- 32 needed a year, for the hold-down arms that keep the outer turn of a foil roll from springing open.
- Two rollers share one steel axle, one on each side of the arm. This part is the body of one roller.
- Datum: middle of the arm, along the axle.
- Axle: 28.04 mm diameter from 15 to 140 mm, with a shoulder at 15. It turns with the rollers.
- The arm's bush ends at 14.8 mm; the roller must not rub on it.
- Tyre: polyurethane, 85 mm bore, 95 mm outside, from 15 to 150 mm, bonded on.
- Load: up to 160 N on the pair.
- The arm's actuator gives only 75 N m, and with the arm open the rollers hang 207 mm out from its pivot.

Weight matters more than strength here. The actuator has to lift the rollers before it can press. A pair of steel bodies would weigh about 10 kg and use 10.3 × 9.81 × 0.207 = 21 N m of the 75. In aluminium the pair takes about 7 N m, so each core is turned from 6061 bar.

It is 135 mm long and 85 mm outside, to suit the tyre. The 28 mm bore grips the axle by 0.04 mm over the first 80 mm only. Beyond that it opens to 30 mm, which keeps the pressing force down.

The inner face comes home on the axle's shoulder, and that leaves 0.2 mm to the bush. The outer end has a recess 58 mm wide and 12 mm deep. The core reaches 10 mm past the axle's end, so the axle cannot touch the foil.

The part in FreeCAD (millimetres):

```python
"""Hold roller core."""

import FreeCAD as App
import Part
from FreeCAD import Vector

ROLLER_SEAT_D, ROLLER_SEAT_L, ROLLER_RELIEF_D = 28, 80, 30  # of the covered rollers, each side of their axle's journal
HOLD_ROLLER_YS = (15, 150)


def turned(diameter, start, end):
    """A cylinder about the y axis, from start to end."""
    return Part.makeCylinder(diameter / 2, end - start, Vector(0, start, 0), Vector(0, 1, 0))


near, far = HOLD_ROLLER_YS
seat = near + ROLLER_SEAT_L
piece = turned(85, near, far)
piece = piece.cut(turned(ROLLER_SEAT_D, near, far))
piece = piece.cut(turned(ROLLER_RELIEF_D, seat, far))
piece = piece.cut(turned(58, far - 12, far))

result = piece
Part.show(result)
```
